- Lower half of a plug-in obstacle sensor for a quadcopter's deck, fitted and removed by hand.
- Datum: centre of the plane where the halves meet; y aft, z up.
- Upper half: 28 x 34 mm, corners 12.5 mm, with ports 7 mm wide out to x = ±17.5. Peg holes of 1.65 mm at (±7.3, 10.6); bosses for 1.4 x 6 mm screws at (±6, -4.6).
- Circuit board: 21.4 mm disc, underside at z = -1.05. Four 3 mm emitters at z = 0 look out to front, rear and sides.
- Deck: round seat of 20.6 mm at z = -5.8.
- Well in it: centred on y = 3, 11.2 x 9.2 mm, front corners rounded to 2.6 mm, rear ones square. Its lower edge is at z = -15.3, with free room down to -22. Its mouth has a 0.4 mm chamfer.
- Socket post in the well: 6.5 mm square, top at z = -7.8; the socket itself ends at -6.1. A bridge of the same width joins the post's foot to the well's rear wall; its top is at -14.1.
- Four pins at 2 mm pitch hang from the board at y = 3, down to z = -9.05.
- 100,000 a year.

The pins are the delicate thing here, so the neck must steer the head before they touch. I mould bowl, neck and hooks as one ABS piece.

Two guide ribs reach 8 mm into the well. They are 5 mm deep when the pins meet the socket. The rear rib is 10.2 mm wide and the front one 4.8 mm, so the wide one can't enter the rounded end, and the head fits one way only.

Two hooks snap under the well's lower edge. Each is about 9.8 mm long and 1.05 mm thick at its end, which draft brings to 1.3 mm at the root, with a 0.8 mm barb that must give way by 0.55 mm. The strain is 1.5 x 1.3 x 0.55/9.8² = 1.1%, about the most that ABS bears repeatedly. Sharp corners at the hooks' roots would raise it further, so each root has a 0.4 mm radius; the chamfer at the well's mouth leaves room for it.

The barb's upper side is a 50° ramp, so that a firm pull frees it. The ramp starts at z = -15.1, 0.2 mm above the well's lower edge, and so runs right up to the hook. If the barb's top were level with that edge, the 0.2 mm next to the hook would be flat and end only 0.01 mm short of the well's wall, and a head slightly off centre would catch squarely. Openings above the barbs let the mould's core form them without slides.

The halves part through the ports, so each bore is a half round. Screw bosses carry the board, and pegs line up the upper half.

The model, in FreeCAD:

```python
"""Head bottom."""

import math
import FreeCAD as App
import Part
from FreeCAD import Vector

WALL = 1.2
RIB = 1.0
DRAFT = 1.0  # degrees, outer walls
RIB_DRAFT = 0.6  # degrees, ribs, bosses and hooks
PLAY = 0.15  # between mouldings that nest or are cemented
SMALL_SCREW = {"clear": 1.7, "sink": 3.1}
HEAD_Z = 61.7
HEAD_PLAN = (-14, 14, -17, 17, 12.5)
HEAD_BELOW = 4.1
HEAD_SEAT_Z, COLLAR_D = 55.9, 20.6
PORT_D, PORT_BOX, PORT_X = 4, 7, 17.5
NECK_Y, WELL, WELL_DEEP, NECK_L = 3, (11.2, 9.2), 9.5, 8  # the head plugs into a well in the deck
HOOK_X, HOOK_W, HOOK_BARB, HOOK_TIP = (4.3, 5.35), 3.6, 0.8, 2.9  # its two snap hooks
HOOK_ROOT_R = 0.4  # eases the strain where the hooks meet the floor
HEAD_SCREWS, HEAD_PEGS, HEAD_PEG_D = [(-6, -4.6), (6, -4.6)], [(-7.3, 10.6), (7.3, 10.6)], 1.5
HEAD_BOARD_Z = -1.05
PLUG_PITCH = 2.0


def lean(height, degrees=DRAFT):
    return height * math.tan(math.radians(degrees))


def outline(plan, z=0, inset=0):
    """The closed wire round a plan (x0, x1, y0, y1, corner radius) at height z, moved in by inset."""
    x0, x1, y0, y1, r = plan
    x0, x1, y0, y1 = x0 + inset, x1 - inset, y0 + inset, y1 - inset
    if not r:
        return Part.makePolygon([Vector(x, y, z) for x, y in [(x0, y0), (x1, y0), (x1, y1), (x0, y1), (x0, y0)]])
    r -= inset
    bends = []
    for x, y, start in [(x1 - r, y0 + r, -90), (x1 - r, y1 - r, 0), (x0 + r, y1 - r, 90), (x0 + r, y0 + r, 180)]:
        turns = [math.radians(start + turn) for turn in (0, 45, 90)]
        bends.append([Vector(x + r * math.cos(a), y + r * math.sin(a), z) for a in turns])
    edges = []
    for bend, following in zip(bends, bends[1:] + bends[:1]):
        edges.append(Part.Arc(*bend).toShape())
        edges.append(Part.LineSegment(bend[2], following[0]).toShape())
    return Part.Wire(edges)


def taper(plan, *levels):
    """A solid of one plan through levels (z, inset)."""
    return Part.makeLoft([outline(plan, z, inset) for z, inset in sorted(levels)], True, True)


def drafted(plan, wide, narrow, inset=0, degrees=DRAFT):
    """A plan that has its size at height wide and is drafted toward narrow."""
    return taper(plan, (wide, inset), (narrow, inset + lean(abs(narrow - wide), degrees)))


def rib(x0, x1, y0, y1, root, tip):
    """A rib of this size at its tip, drafted down to its root."""
    return taper((x0, x1, y0, y1, 0), (tip, 0), (root, -lean(abs(tip - root), RIB_DRAFT)))


def cone(x, y, z0, z1, d0, d1):
    return Part.makeCone(d0 / 2, d1 / 2, z1 - z0, Vector(x, y, z0))


def pin(x, y, z0, z1, d):
    return Part.makeCylinder(d / 2, z1 - z0, Vector(x, y, z0))


def boss(x, y, root, tip, d):
    """A boss, or the core pin of a counterbore: d across at its tip, drafted down to its root."""
    return cone(x, y, root, tip, d + 2 * lean(abs(tip - root), RIB_DRAFT), d)


def slab(points, half):
    """A profile of points (x, z), extruded by half to each side of the neck's middle."""
    corners = [Vector(x, NECK_Y - half, z) for x, z in points]
    return Part.Face(Part.makePolygon(corners + corners[:1])).extrude(Vector(0, 2 * half, 0))


def twins(shape):
    """A shape on the left, and its mirror image on the right."""
    return [shape, shape.mirror(Vector(0, 0, 0), Vector(1, 0, 0))]


def port_box():
    """The square sensor ports on both sides."""
    bottom_z = -PORT_BOX / 2
    box = drafted((-PORT_X, PORT_X, -PORT_BOX / 2, PORT_BOX / 2, 0), 0, bottom_z)
    edges = [e for e in box.Edges if e.CenterOfMass.z < bottom_z + 0.01 and abs(e.CenterOfMass.y) > 1]
    return box.makeFillet(1, edges)


def port_bores():
    bore = pin(0, 0, -1, 6.5, PORT_D).fuse(cone(0, 0, -0.5, 0.5, PORT_D + 2, PORT_D))
    bores = []
    for reach, turn in [(PORT_X, 0), (PORT_X, 180), (HEAD_PLAN[3], 90), (HEAD_PLAN[3], 270)]:
        inward = App.Placement(Vector(reach, 0, 0), App.Rotation(Vector(0, 1, 0), -90))
        side = App.Placement(Vector(0, 0, 0), App.Rotation(Vector(0, 0, 1), turn))
        bores.append(bore.transformed((side * inward).toMatrix()))
    return bores


def head_bowl(wall=0):
    floor = wall - HEAD_BELOW
    bowl = drafted(HEAD_PLAN, 1 if wall else 0, floor, wall, 2)
    bowl = bowl.makeFillet(1.6 - wall, [e for e in bowl.Edges if e.CenterOfMass.z < floor + 0.01])
    collar = cone(0, 0, HEAD_SEAT_Z - HEAD_Z + wall, floor + 0.3, COLLAR_D - 0.2 - 2 * wall, COLLAR_D - 2 * wall)
    collar = collar.rotated(Vector(0, 0, 0), Vector(0, 0, 1), -35)  # puts its seam under a screw boss
    return bowl.fuse(collar).removeSplitter()


def hook_windows():
    """The openings over the hooks' barbs; their lower ends are the barbs' ramps of 50 degrees."""
    x, seat = HOOK_X[1], HEAD_SEAT_Z - HEAD_Z
    ramp, top = seat - WELL_DEEP + 0.2, seat + WALL + 0.5
    crest, draft = ramp - HOOK_BARB / math.tan(math.radians(50)), lean(top - ramp, RIB_DRAFT)
    window = slab([(x, ramp), (x + HOOK_BARB, crest), (x + 1.5, crest), (x + 1.5 + draft, top), (x - draft, top)], HOOK_W)
    return twins(window.common(rib(0, 2 * x, NECK_Y - HOOK_W / 3, NECK_Y + HOOK_W / 3, top + 1, crest - 1)))


def hook_stem():
    """The left hook without its barb: drafted like a rib, with the radius round its root in steps of 15 degrees."""
    seat, r = HEAD_SEAT_Z - HEAD_Z, HOOK_ROOT_R
    tip = seat - WELL_DEEP - HOOK_TIP
    turns = [math.radians(15 * k) for k in range(7)]
    flare = [(seat + 0.005 - r * (1 - math.sin(a)), r * (1 - math.cos(a))) for a in turns]  # ends just inside the floor
    plan = (*HOOK_X, NECK_Y - HOOK_W / 2, NECK_Y + HOOK_W / 2, 0)
    return taper(plan, (tip, 0), *((z, -out - lean(z - tip, RIB_DRAFT)) for z, out in flare))


def head_neck():
    """Two guide ribs and two snap hooks stand round the pins, and are 5 deep in the well before these meet the socket."""
    seat, half = HEAD_SEAT_Z - HEAD_Z, WELL[1] / 2 - PLAY
    root, edge, x = seat + 0.3, seat - WELL_DEEP, HOOK_X[1]
    # The barb starts as high as the window's ramp, which then cuts all of its top
    barb = slab([(x - 0.4, edge + 0.2), (x + HOOK_BARB, edge + 0.2), (x + HOOK_BARB, edge - 0.9), (x - 0.1, edge - HOOK_TIP + 0.1), (x - 0.4, edge - HOOK_TIP + 0.1)], HOOK_W / 3 - 0.05)
    hook = barb.fuse(hook_stem()).removeSplitter()
    return [
        *twins(hook),
        rib(-2.4, 2.4, NECK_Y - half, NECK_Y - half + RIB, root, seat - NECK_L),
        rib(0.5 - WELL[0] / 2, WELL[0] / 2 - 0.5, NECK_Y + half - RIB, NECK_Y + half, root, seat - NECK_L),
    ]


def head_sinks():
    return [boss(x, y, HEAD_SEAT_Z - HEAD_Z - 1, HEAD_BOARD_Z - 1.4, SMALL_SCREW["sink"]) for x, y in HEAD_SCREWS]


bottom = head_bowl().multiFuse([port_box(), *head_neck()]).removeSplitter()
bottom = bottom.cut([head_bowl(WALL), *hook_windows()])
pins = PLUG_PITCH / 2 + 0.6
seat = HEAD_SEAT_Z - HEAD_Z
bottom = bottom.cut(Part.makeBox(2 * pins, 2 * pins, -1 - seat, Vector(-pins, NECK_Y - pins, seat)))  # for the plug's pins
posts = []
for x, y in HEAD_PEGS:
    posts += [boss(x, y, 0.5 - HEAD_BELOW, 0, HEAD_PEG_D + 0.7), pin(x, y, 0, 1.6, HEAD_PEG_D), cone(x, y, 1.6, 2, HEAD_PEG_D, HEAD_PEG_D - 0.5)]
posts += [boss(x, y, seat + 0.5, HEAD_BOARD_Z, SMALL_SCREW["sink"] + 2 * RIB) for x, y in HEAD_SCREWS]
bottom = bottom.multiFuse(posts).removeSplitter()
bottom = bottom.cut([*port_bores(), *head_sinks(), *(pin(x, y, -4, 0, SMALL_SCREW["clear"]) for x, y in HEAD_SCREWS)])

result = bottom.removeSplitter()
Part.show(result)
```
